This is the top shell of a toy robot's base: half of a lying barrel, with a tail behind it and a collar round the robot's hips. Positions are in mm from the toy's middle plane (x), the barrel's axis (y, rearward) and the floor (z).

- The lower shell meets it at z = 47, and at 41.3 behind y = 64. Its barrel has a radius of 32.5 and its tail is 76.6 wide, ending at y = 84. It has a tongue 1 mm high inside its edge.
- One 2.3 mm tapping screw comes from below at x = 0, y = 74, and clamps at z = 47.
- The hips pass through the top and rock. They sweep 37 wide, from y = -10 to 36.
- A split ring grips each barrel end just inboard of x = 41, through an opening of radius 32.7, and has a 2 mm key on top.
- A lamp inside the tail shines out through its top and its rear corners. Translucent lenses, put in from below and glued, fill the openings there; those at the corners stand 0.2 mm proud.
- It takes knocks and falls, but no load from the robot.
- 100,000 a year.

The shell has to look good, close on the lower one with a single screw, and survive falls, so it is ABS, injection moulded with a 1.8 mm wall. Everything inside faces down and leaves the mould in one pull.

The edge has a rebate 1.1 mm deep for the tongue, which lines up the two skins. The screw's boss is 4.8 mm across with a tapered 1.9 mm pilot, and a thin web ties it to the rear wall. At each barrel end a flange rises from radius 32.5 to 34, more than the ring's opening of 32.7, so the rings hold the front of the two shells together. A notch on top takes each ring's key.

The hip opening is the hollow collar itself. At its rim it is about 43.5 mm wide and runs from y = -11.5 to 38.1, which clears the sweep by some 3 mm at each side, 1.5 in front and 2 behind. It widens downward, so the core draws. Nine slots in the tail's top and a window at each rear corner let the light out.

CAD program (FreeCAD, mm):

```python
"""Upper base."""

import math

import FreeCAD as App
import Part
from FreeCAD import Vector

WALL = 1.8
THIN = 1.5  # the wall behind the tail's sunk panel
DRAFT = 1.0
CORE_DRAFT = 0.6  # bosses, ribs and bores
GAP = 0.1  # between pieces that are fixed to each other
LINE_DEEP = 0.35
LIP_H = 1.0  # stepped seams
PILOT_D = 1.9
BOSS_D = 4.8
PILOT_DEEP = 12
AXIS_Z = 47  # the barrel's axis, and the level seam
BARREL_R, BARREL_END = 32.5, 43.6
BARREL_FLANGE = [(BARREL_R, 41.1), (34, 41.4), (34, 43.0)]  # radius, x: caught in the ring
APRON_R, APRON_HALF, APRON_BEVEL, APRON_Z = 29.8, 22, 4, 56
APRON_BLEND = 3
APRON_ARC, APRON_RAMP, APRON_CORNER = (72, 115), 28, 13  # where it begins and how far it runs, the slope of its lower edge, radius
APRON_PLATE = [(0, 56.4), (14.8, 56.4), (14.8, 57.8), (8.2, 66), (0, 66)]  # x, z
APRON_PLATE_Y = -28.2  # its lower edge runs out upright
COLLAR = [(60, 33, -23, 45), (70, 31, -19, 43.8), (80, 28.5, -15, 42.5), (89, 25.6, -12.7, 41), (99, 22, -10.8, 38.8)]  # z, half width, front, back
COLLAR_FULL = 2.4
COLLAR_RIM = [(-30, 76), (12, 98.6, 70), (55, 90.5)]  # y, z
COLLAR_BELT = [(0, 74.4), (9, 74.4), (22.5, 87.5, 8), (40, 89), (40, 105), (0, 105)]  # x, z
BELT_END, BELT_DEEP = 22.5, 0.7
TAIL_HALF, TAIL_END, TAIL_CORNER, TAIL_BOW = 38.3, 84, 12.5, 2.6
TAIL_FLOOR = 17.5
SEAM_DROP = [(54, AXIS_Z, 8), (64, 41.3, 12)]  # y, z
BUMPER_FRONT, BUMPER_TOP, BUMPER_R = 50, 48, 3
HOOD_SIDE = [(8, 30), (8, 77.3), (47, 77.3, 80), (76, 69.4, 3), (84.2, 30)]  # y, z
HOOD_END = [(0, 30), (38.9, 30), (36.4, 77.6, 11), (0, 77.6)]  # x, z
HOOD_CUT_SIDE = [(45, 90), (50, 66, 10), (58.5, 48.6, 9), (67, 44), (67, 20), (100, 20), (100, 90)]
HOOD_CUT_PLAN = [(23.3, 30), (23.3, 62.5, 2), (18.2, 67.5, 2), (18.2, 100), (60, 100), (60, 30)]
POD_SIDE = [(38, 36), (38, 75.2), (74.2, 67.4), (80.2, 36)]
POD_END = [(0, 36), (36.4, 36), (32, 80), (0, 80)]
POD_R = 4.5
TAIL_PANEL = [(0, 72), (9.3, 72, 1.5), (9.8, 75.6), (12.4, 81.4), (12.4, 90), (0, 90)]  # x, y
TAIL_PANEL_STEPS = [(48.2, 0.5), (51, 1.1), (59, 1.6)]  # from this height, this deep
TAIL_SLOTS = [(0, 53, 24, 3.8, 1.2), (0, 61, 22, 3.8, 1.2), (0, 68, 19, 3, 1)] + [(s * 27.6, y, 4.4, 2.6, 0) for s in (1, -1) for y in (53.5, 58.8, 64.1)]  # x, y, wide, long, taper
CORNER_WINDOW = (18.8, 69.6, BUMPER_TOP - WALL)  # x, y and z from which the tail's corner is a lens
CORNER_PROUD = 0.2
TAIL_SCREW = Vector(0, 74, AXIS_Z)
RING_KEY = 2.0
X, Z = Vector(1, 0, 0), Vector(0, 0, 1)
LEFT = 1
RIGHT = -1
XY = App.Placement()
XZ = App.Placement(Vector(0, 0, 0), App.Rotation(X, 90))  # normal -y
YZ = App.Placement(Vector(0, 0, 0), App.Rotation(Vector(1, 1, 1), 120))  # normal +x
BARREL_AXIS = App.Placement(Vector(0, 0, AXIS_Z), YZ.Rotation)


def slope(degrees):
    return math.tan(math.radians(degrees))


def both(half):
    """A whole outline from its half, which begins and ends on u = 0."""
    return [p for p in half if p[0]] + [(-p[0], *p[1:]) for p in half[::-1] if p[0]]


def oblong(u0, u1, v0, v1, radius=0):
    return [(u0, v0, radius), (u1, v0, radius), (u1, v1, radius), (u0, v1, radius)]


def outline(points, plane, grow=0.0):
    """The closed wire through the corners on the plane, its sides moved outward by grow."""
    corners = [Vector(p[0], p[1], 0) for p in points]
    pairs = list(zip(corners, corners[1:] + corners[:1]))
    turn = math.copysign(1, sum(a.cross(b).z for a, b in pairs))
    sides = [(b - a).normalize() for a, b in pairs]
    runs = []
    for k, corner in enumerate(corners):
        a, b = sides[k - 1], sides[k]
        sine = a.cross(b).z
        corner = corner + (a - b) * (grow * turn / sine)
        radius = points[k][2] if len(points[k]) > 2 else 0
        if not radius:
            runs.append([corner])
            continue
        radius, half = max(radius + math.copysign(1, sine) * turn * grow, 0.2), math.acos(a.dot(b)) / 2
        reach = radius * math.tan(half)
        inward = (b - a).normalize()
        runs.append([corner - a * reach, corner + inward * (radius * (1 / math.cos(half) - 1)), corner + b * reach])
    runs = [[plane.multVec(p) for p in run] for run in runs]
    edges = []
    for run, following in zip(runs, runs[1:] + runs[:1]):
        if len(run) > 1:
            edges.append(Part.Arc(*run).toShape())
        if (following[0] - run[-1]).Length > 1e-6:
            edges.append(Part.LineSegment(run[-1], following[0]).toShape())
    return Part.Wire(edges)


def offset(plane, distance):
    return plane * App.Placement(Vector(0, 0, distance), App.Rotation())


def prism(plane, points, start, end, grow=0.0, draft=0.0):
    """The outline extruded along the plane's normal; with draft it narrows from start to end."""
    first = outline(points, offset(plane, start), grow)
    if not draft:
        return Part.Face(first).extrude(plane.Rotation.multVec(Z) * (end - start))
    last = outline(points, offset(plane, end), grow - abs(end - start) * slope(draft))
    return Part.makeLoft([first, last], True, True)


def side_prism(points, x0=-70, x1=70, **more):
    return prism(YZ, points, x0, x1, **more)


def front_prism(points, y0, y1, **more):
    return prism(XZ, points, -y0, -y1, **more)


def plan_prism(points, z0, z1, **more):
    return prism(XY, points, z0, z1, **more)


def block(x0, x1, y0, y1, z0, z1):
    return Part.makeBox(x1 - x0, y1 - y0, z1 - z0, Vector(x0, y0, z0))


def turned(points, plane, grow=0.0, arc=360):
    """The profile (radius, height) revolved about the plane's normal, from its x direction on."""
    profile = Part.Face(outline(points, plane * XZ, grow))
    return profile.revolve(plane.Base, plane.Rotation.multVec(Z), arc)


def flipped(points):
    return [(-p[0], *p[1:]) for p in points]


def oval(z, half, front, back, full, grow=0.0):
    """A level section between an ellipse (full = 2) and a rectangle."""
    middle_y, deep, points = (front + back) / 2, (back - front) / 2 + grow, []
    for k in range(32):
        c, s = math.cos(k * math.pi / 16), math.sin(k * math.pi / 16)
        reach = (abs(c) ** full + abs(s) ** full) ** (-1 / full)
        points.append(Vector(c * reach * (half + grow), middle_y + s * reach * deep, z))
    curve = Part.BSplineCurve()
    curve.interpolate(Points=points[8:] + points[:8], PeriodicFlag=True, Parameters=[float(k) for k in range(33)])
    return Part.Wire([curve.toShape()])


def middle(edge):
    """The point halfway along the edge."""
    return edge.valueAt(edge.getParameterByLength(edge.Length / 2))


def meeting(edges, *bodies):
    """Those edges along which the bodies' surfaces meet."""
    surfaces = [Part.makeCompound(body.Faces) for body in bodies]
    return [e for e in edges if all(s.distToShape(Part.Vertex(middle(e)))[0] < 0.001 for s in surfaces)]


def boss(at, length=60):
    """A screw boss, from its face toward the wall that it stands on."""
    return Part.makeCone(BOSS_D / 2, BOSS_D / 2 + length * slope(CORE_DRAFT), length, at, Z)


def pilot(at, depth):
    """The boss's cored hole, with a lead-in."""
    r = PILOT_D / 2
    return turned([(0, -0.1), (r + 0.3, -0.1), (r, 0.4), (r - depth * slope(CORE_DRAFT), depth), (0, depth)], App.Placement(at, App.Rotation()))


def barrel(inset):
    """The barrel with its end flanges; inside, a bore that runs out at both ends."""
    if inset:
        return Part.makeCylinder(BARREL_R - inset, 140, Vector(70, 0, AXIS_Z), Vector(-1, 0, 0))
    half = [*BARREL_FLANGE, (BARREL_R - 3, BARREL_END + 0.3), (0, BARREL_END + 0.3)]
    return turned([(r, -x) for r, x in half[::-1]] + half, BARREL_AXIS)


def under_seam(rise=0.0):
    return side_prism([(-50, AXIS_Z), *SEAM_DROP, (100, SEAM_DROP[-1][1]), (100, -10), (-50, -10)], -80, 80, grow=rise)


def tail_plan(front):
    corner = (TAIL_END - TAIL_BOW, TAIL_CORNER)
    return [(-TAIL_HALF, front), (TAIL_HALF, front), (TAIL_HALF, *corner), (0, TAIL_END, 300), (-TAIL_HALF, *corner)]


def collar(inset):
    return Part.makeLoft([oval(*row, COLLAR_FULL, -inset * 1.06) for row in COLLAR], True, False, False, 8)


def over_rim():
    return side_prism([*COLLAR_RIM, (COLLAR_RIM[-1][0], 120), (COLLAR_RIM[0][0], 120)])


def apron(inset):
    """The scoop in the barrel's front, below the collar."""
    wide = APRON_HALF + APRON_BEVEL * 2
    start = App.Placement(Vector(0, 0, AXIS_Z), App.Rotation(X, APRON_ARC[0]) * YZ.Rotation)
    scoop = turned([(APRON_R, -APRON_HALF), (2 * BARREL_R - APRON_R, -wide), (2 * BARREL_R - APRON_R, wide), (APRON_R, APRON_HALF)],
                   start, inset, APRON_ARC[1])
    ramp = App.Placement(Vector(0, -APRON_R + 1.4, APRON_Z), App.Rotation(X, 90 + APRON_RAMP))
    return scoop.common(prism(ramp, [(-wide + 2, 0, APRON_CORNER), (wide - 2, 0, APRON_CORNER), (wide + 2, 50), (-wide - 2, 50)], -60, 20, inset))


def scooped_barrel(inset):
    body = barrel(inset).cut(apron(inset))
    if not inset:
        rim = []
        for e in body.Edges:
            p = middle(e)
            if abs(p.x) < BARREL_R and p.z > AXIS_Z and p.y < 0:
                rim.append(e)
        body = body.makeFillet(APRON_BLEND, rim)
    return body


def hood(inset):
    return side_prism(HOOD_SIDE, grow=-inset).common(front_prism(both(HOOD_END), 0, 100, grow=-inset))


def pod(inset):
    """The tail's sunk flanks and corners."""
    flanks = side_prism(POD_SIDE, grow=-inset).common(front_prism(both(POD_END), 0, 100, grow=-inset))
    return flanks.makeFillet(POD_R - inset, flanks.Edges)


def tail_top(inset):
    tail = hood(inset)
    for plan in (HOOD_CUT_PLAN, flipped(HOOD_CUT_PLAN)):
        tail = tail.cut(side_prism(HOOD_CUT_SIDE, grow=inset).common(plan_prism(plan, 90, 15, grow=inset + 1, draft=3)))
    return tail.fuse(pod(inset)).removeSplitter()


def upper_form(inset):
    top = BUMPER_TOP - inset
    form = plan_prism(tail_plan(BUMPER_FRONT), 36, top, grow=0.25 - inset, draft=DRAFT)  # bumper
    form = form.makeFillet(BUMPER_R - inset, [e for e in form.Edges if middle(e).z > top - 0.01 and middle(e).y > 55])
    tail, drum, neck = tail_top(inset), scooped_barrel(inset), collar(inset)
    for body in (tail, drum, neck):
        form = form.fuse(body).removeSplitter()
    if not inset:
        edges = [e for e in form.Edges if not e.Degenerated]
        edges = [e for e in edges if middle(e).z > HOOD_SIDE[0][1] + 1]
        seams = [e for pair in ((tail, drum), (tail, neck), (drum, neck)) for e in meeting(edges, *pair)]
        form = form.makeFillet(WALL / 2, seams)
    return form


def tail_slots():
    return [plan_prism([(x + u, y + v, r) for u, v, r in both([((wide + taper) / 2, -long / 2, 0.5), ((wide - taper) / 2, long / 2, 0.5)])], 64, 80)
            for x, y, wide, long, taper in TAIL_SLOTS]


def corner_window(side):
    x, y, z = CORNER_WINDOW
    return plan_prism(oblong(side * x, side * 50, y, 95), z - GAP, 80, grow=0.2, draft=DRAFT)


def corner_seat(side):
    """The lens enters it from below, and wedges behind the bumper."""
    seat = corner_window(side).common(pod(-CORNER_PROUD - GAP))
    xs, ys, zs = zip(*[(v.X, v.Y, v.Z) for v in seat.Vertexes])
    entry = plan_prism(oblong(min(xs), max(xs), min(ys) - POD_R, max(ys), POD_R), min(zs), SEAM_DROP[-1][1] - 1, draft=-DRAFT)
    return seat.fuse(entry)


def lower_hull(inset):
    tail = plan_prism(tail_plan(9), AXIS_Z + 3, TAIL_FLOOR + inset, grow=0.1 - inset, draft=DRAFT)
    return tail.fuse(barrel(inset))


base = upper_form(0)

cavity = upper_form(WALL)
for z, deep in TAIL_PANEL_STEPS[1:]:  # the wall follows the panel
    cavity = cavity.cut(plan_prism(both(TAIL_PANEL), z - WALL, 80, grow=1, draft=-DRAFT).cut(hood(THIN + deep)))
cavity = cavity.cut(boss(TAIL_SCREW))
cavity = cavity.cut(plan_prism(oblong(-0.6, 0.6, TAIL_SCREW.y, 90), AXIS_Z + 2, 80, draft=-CORE_DRAFT))  # ties the boss to the wall
base = base.cut(cavity)

base = base.cut(under_seam())
base = base.cut(lower_hull(WALL / 2 - GAP).common(under_seam(LIP_H + GAP)).common(block(-40, 40, -50, 100, 30, 60)))  # rebate
base = base.cut(pilot(TAIL_SCREW, PILOT_DEEP))
base = base.cut(over_rim())
base = base.cut(front_prism(both(COLLAR_BELT), -30, BELT_END).cut(collar(BELT_DEEP)))
base = base.cut(block(-40, 40, BELT_END + 1, 50, COLLAR_BELT[-3][1] - 0.5, 104).cut(collar(LINE_DEEP)))

plate = barrel(BARREL_R - APRON_R - 0.4).cut(barrel(BARREL_R - APRON_R + 0.5))
base = base.fuse(front_prism(both(APRON_PLATE), APRON_PLATE_Y, -21).common(plate))

# the tail's sunk panel, down to a stepped floor
panel_floor = hood(TAIL_PANEL_STEPS[0][1])
for z, deep in TAIL_PANEL_STEPS[1:]:
    panel_floor = panel_floor.cut(block(-20, 20, 60, 90, z, 80).cut(hood(deep)))
panel = plan_prism(both(TAIL_PANEL), BUMPER_TOP, 80, draft=-DRAFT).common(block(-20, 20, 60, 90, TAIL_PANEL_STEPS[0][0], 80))
base = base.cut(panel.cut(panel_floor))

for slot in tail_slots():
    base = base.cut(slot)
for side in (LEFT, RIGHT):
    base = base.cut(corner_seat(side))
for side in (LEFT, RIGHT):  # notches for the rings' keys
    base = base.cut(block(side * 43 - 2, side * 43 + 2, -RING_KEY / 2 - GAP, RING_KEY / 2 + GAP, AXIS_Z + BARREL_R + GAP, 90))

result = base
Part.show(result)
```
